The screw lid of a 200 L spray tank has to seal against slosh of up to 0.05 bar when closed by hand, and its seal must stay in the lid when the lid comes off. The lid offers a flat seat 182 mm in diameter, behind an internal M180 × 4 thread that is narrower than the seat; the filler neck presses from below with a raised bead between diameters 169 and 175 mm, and the rest of the neck's rim lies 2 mm lower. Crop chemicals wet the seal and it is opened several times a day; the need is 40 a year.

A hand-closed lid gives little force, so the seal must be soft and the contact narrow. I use closed-cell EPDM foam, 4 mm thick, laser-cut from sheet as a plain ring.

The bead's area is π × 172 × 3 = 1,620 mm². If the foam needs about 0.043 MPa for a squeeze of 1.3 mm, that takes some 70 N, which a hand gives easily through a 4 mm pitch. The contact pressure is then more than eight times the slosh pressure. At this squeeze only the bead touches, since the rest of the rim is 2 mm lower.

The outside is 181.6 mm, just under the seat. The ring folds past the narrower thread, springs out behind it and stays there without glue, so it can be changed by hand. The inside is 156 mm, which leaves 6.5 mm of foam within the bead for an off-centre lid.

The model, in CadQuery:

```python
"""Lid gasket. Soft closed-cell EPDM: 70 N press the neck's bead home, about 4 N m at the lid."""

import cadquery as cq

NECK_BORE = 150
LID_SEAT_D = 182
FOAM_T = 4

result = (
    cq.Workplane("XY")
    .circle((LID_SEAT_D - 0.4) / 2)
    .circle((NECK_BORE + 6) / 2)
    .extrude(FOAM_T)
)
```
